- Right half of the long skirt of a life-size waitress figure, 1.65 m tall, hips about 850 above the floor. Datum: floor, centre line, trolley's back at x 0; x rearward.
- The halves meet on the centre plane behind, and above about 980 in front too. Below that the front is open, against the trolley's back panel, which ends at x 1.
- Ribs of 10 mm ABS plate are bonded inside: round the hem, at height 570, round the waist, and up the rear seam. Six M6 screws from below hold the hem's rib to the chassis.
- Hem: just above a black steel band that ends at height 124. The band is 220 out at the side and reaches x 275 behind.
- Top: hidden in a waistband, which begins at height 995 and is open inside from x 7 to 225 and 123 to the side.
- It is lowered over a plate 138 x 120 centred at x 121.
- Room: 275 to the side, x 400 behind.
- Knocks from chairs and shoes; wet mops.
- 300 a year, in full view.

This is a large curved skin with little load, 300 a year, so I form it from ABS sheet to a 3 mm wall and trim it.

A whole skirt couldn't leave its tool along its height: the back stands at x 270 at the hips but only at 239 lower down, at 690. Parted on the centre plane, each half draws off sideways. The surface leans 2 degrees near the seam to help it.

The hem is at 125, 1 mm above the band, and stands 8 mm outside it at the side and 7 behind, so the band reads as a shadow. Only in the last 6 mm before the front edge does the hem curve in past the band, to 218, and there the band shows by up to 2 mm. The front edge is at x 3, 2 mm off the back panel. The top ends at 1,012, 17 mm up inside the waistband, which hides the cut.

The seam edge stops 0.075 mm short of the centre plane, half of a 0.15 mm gap for bonding.

The part in CadQuery (millimetres):

```python
"""Right skirt."""

import math
import cadquery as cq

UP = (0, 0, 1)
WALL = 3
LEAN = 2
SEAM = 0.15
SKIRT_X, HEM_Z, SKIRT_TOP = 3, 125, 1012
SKIRT = [(100, -132, 282, 228, 2.3), (150, -132, 282, 228, 2.3), (250, -120, 281, 224, 2.3), (400, -96, 268, 212, 2.3),
         (570, -66, 247, 196, 2.3), (690, -48, 239, 186, 2.3), (745, -40, 248, 185, 2.3), (805, -33, 267, 186, 2.3),
         (865, -32, 270, 181, 2.3), (925, -28, 254, 163, 2.3), (962, -12, 237, 139, 2.3), (992, 9, 222, 119, 2.2),
         (1002, 10, 221, 118, 2.2), (1028, 10, 221, 118, 2.2)]


def running(steps):
    """The running total of the steps, from 0."""
    totals = [0]
    for step in steps:
        totals.append(totals[-1] + step)
    return totals


def span(starts, s):
    """The index of the last start that is not past s."""
    return sum(start <= s for start in starts) - 1


def blend(rows, count):
    """Rows at even steps, on curves that pass through the given ones and never overshoot them."""
    steps = [max(math.dist(a[:2], b[:2]), math.dist(a[2:4], b[2:4]), math.hypot(a[1] - b[1], a[4] - b[4])) for a, b in zip(rows, rows[1:])]
    rates = [[(v - u) / h for u, v in zip(a, b)] for a, b, h in zip(rows, rows[1:], steps)]
    slopes = [rates[0], *([2 * p * q / (p + q) if p * q > 0 else 0 for p, q in zip(a, b)] for a, b in zip(rates, rates[1:])), rates[-1]]
    starts, out = running(steps), []
    for i in range(count):
        s = starts[-1] * i / (count - 1)
        k = min(span(starts, s), len(steps) - 1)
        h = steps[k]
        t = (s - starts[k]) / h
        out.append([(1 + 2 * t) * (1 - t) ** 2 * a + t * (1 - t) ** 2 * h * p + t * t * (3 - 2 * t) * b + t * t * (t - 1) * h * q
                    for a, b, p, q in zip(rows[k], rows[k + 1], slopes[k], slopes[k + 1])])
    return out


def arch(ua, va, ub, vb, rise, n, crown, count=18):
    """Evenly spaced points on a superellipse that rises over the seam from a to b, highest at the share crown."""
    a, b = cq.Vector(ua, va, 0), cq.Vector(ub, vb, 0)
    top, fine = a + (b - a) * crown, []
    for k in range(201):
        foot = (a if k < 100 else b) - top
        h = rise * math.sin(k * math.pi / 200) ** (2 / n) if 0 < k < 200 else 0
        reach = (foot.Length - math.tan(math.radians(LEAN)) * h) * abs(math.cos(k * math.pi / 200)) ** (2 / n)
        fine.append(top + foot.normalized() * reach + cq.Vector(0, 0, h))
    run = running((q - p).Length for p, q in zip(fine, fine[1:]))
    spots = [(span(run, run[-1] * k / count), run[-1] * k / count) for k in range(1, count)]
    return [a, *(fine[i] + (fine[i + 1] - fine[i]) * ((s - run[i]) / (run[i + 1] - run[i])) for i, s in spots), b]


def lattice(rows, inset, stations):
    """The points of a half shell over its seam plane, moved in by inset along the normals; its end rows stay flat."""
    net = [arch(*row) for row in blend(rows, stations)]
    last, wide, out = len(net) - 1, len(net[0]) - 1, []
    for i, row in enumerate(net):
        along = [net[min(i + 1, last)][j] - net[max(i - 1, 0)][j] for j in range(wide + 1)]
        normals = [along[j].cross(row[min(j + 1, wide)] - row[max(j - 1, 0)]).normalized() for j in range(wide + 1)]
        way = math.copysign(1, (row[-1] - row[0]).cross(along[0] + along[-1]).z)
        moved = [p + n * inset * way for p, n in zip(row, normals)]
        if i in (0, last):
            square = (row[-1] - row[0]).cross(cq.Vector(*UP)).normalized()
            level = sum(p.dot(square) for p in moved) / len(moved)
            moved = [p + square * (level - p.dot(square)) for p in moved]
        out.append(moved)
    return out


def skin(rows, place, inset, root, stations):
    """The solid under a half shell, carried on past the seam by root.
    place takes (u, v, height over the seam) to the product."""
    wires = []
    for row in lattice(rows, inset, stations):
        points = [place(p.x, p.y, -root if j in (0, len(row) - 1) else p.z) for j, p in enumerate(row)]
        wires.append(cq.Wire.assembleEdges([
            cq.Edge.makeSpline(points, parameters=list(range(len(points)))),
            cq.Edge.makeLine(points[-1], points[0]),
        ]))
    return cq.Solid.makeLoft(wires)


def skirt_body(inset, root):
    rows = [(x0, z, x1, z, w, n, 0.5) for z, x0, x1, w, n in SKIRT]
    return skin(rows, lambda x, z, h: cq.Vector(x, h, z), inset, root, 60)


def make_right_skirt():
    limits = cq.Workplane(origin=(SKIRT_X, SEAM / 2, HEM_Z)).box(
        400 - SKIRT_X, 300 - SEAM / 2, SKIRT_TOP - HEM_Z, centered=False)
    return (
        cq.Workplane(obj=skirt_body(0, 1))
        .intersect(limits)
        .cut(cq.Workplane(obj=skirt_body(WALL, 2)))
    )


result = make_right_skirt()
```
